Design the cap that closes an air-opened needle valve, holds its spring and stops its piston. Datum: the shoulder at the outer end of the valve's 18 mm cylinder, outwards positive.

The stainless block round it is tapped M22 x 1 from 1.6 outwards, but the first two pitches are only part cut. Its round outside lies at 8.9 on the cap's axis but at 7.5 beside the thread, and a sleeve slides over that, so nothing may stand out.

The piston, with a 12 mm hollow for the spring, rests with its top at −1.5 and must be stopped at 0, where it pushes with 48 N. The spring is 11.5 mm across, starts at −5.5 and needs 11 mm of length when the valve is shut; it gives 54 N then and 68 N when open. Air behind the piston must escape.

Solvent may reach it. An atomizer has four, so 1,200 a year. Ordinary keys only, please.

Stop, spring seat and vent can all be one turned piece. Stainless matches the block and resists solvent.

The cap's inner end is a flat ring, 12 to 20.6 mm across. Its outer part seats on the shoulder and its inner part meets the piston, so the 1.5 mm lift doesn't depend on how far a thread is screwed in. For that the nose must reach the shoulder: it is plain, 20.6 mm across, and the thread starts only at 3.6, where the tapped hole is fully cut.

A 12 mm bore, 5.5 deep, holds the spring at its 11 mm length. The floor left behind it is 2 mm thick and carries 68 N with ease.

A 4 mm hexagon goes right through that floor. It takes the key, and it is also the vent for the air that the piston pushes out. The cap is 7.5 mm long with a 0.7 mm chamfer, so it stays inside the block's round outside, clear of the sleeve.

The part in CadQuery (millimetres):

```python
"""Valve cap."""

import math
import cadquery as cq

TAP_LEAD = 2  # pitches that a bottoming tap leaves part cut
SEAT_R = 10
CAP_R = 34
VALVE_CAP_L = 7.5
VALVE_CAP_HEX = 4
VALVE_SPRING = dict(wire=1.4, outer=11.5, active_coils=3.5, free_length=16.8, fitted_length=11)  # 54 N shut, against 17 N of paint on the stem and 14 to 28 N of seal drag
VALVE_SPRING_Z = 18.5
SPRING_CUP_D = 12
VALVE_THREAD = (22, 1)

VALVE_TAP_R = CAP_R + 1.6
THREAD_CHAMFER = 0.7
VALVE_CAP_NOSE_D, VALVE_CAP_THREAD_Z, VALVE_CAP_BORE = 20.6, VALVE_TAP_R + TAP_LEAD * VALVE_THREAD[1] - CAP_R, VALVE_CAP_HEX + 0.1
VALVE_CAP_DEEP = SEAT_R + VALVE_SPRING_Z + VALVE_SPRING["fitted_length"] - CAP_R
VALVE_CAP = [
    (SPRING_CUP_D / 2, 0), (VALVE_CAP_NOSE_D / 2, 0), (VALVE_CAP_NOSE_D / 2, VALVE_CAP_THREAD_Z - THREAD_CHAMFER), (VALVE_THREAD[0] / 2, VALVE_CAP_THREAD_Z),
    (VALVE_THREAD[0] / 2, VALVE_CAP_L), (VALVE_CAP_BORE / 2, VALVE_CAP_L), (VALVE_CAP_BORE / 2, VALVE_CAP_DEEP), (SPRING_CUP_D / 2, VALVE_CAP_DEEP),
]

cap = (
    cq.Workplane("XZ")
    .polyline(VALVE_CAP)
    .close()
    .revolve(360, (0, 0), (0, 1))
    .faces("<Z")
    .edges()
    .chamfer(0.3)
    .faces(">Z")
    .edges(cq.selectors.RadiusNthSelector(-1))
    .chamfer(THREAD_CHAMFER)
)
hexagon = (
    cq.Workplane("XY", origin=(0, 0, VALVE_CAP_DEEP))
    .polygon(6, VALVE_CAP_HEX / math.cos(math.pi / 6))
    .extrude(VALVE_CAP_L - VALVE_CAP_DEEP)
)
cap = cap.cut(hexagon)  # takes the key and vents the spring chamber

result = cap
```
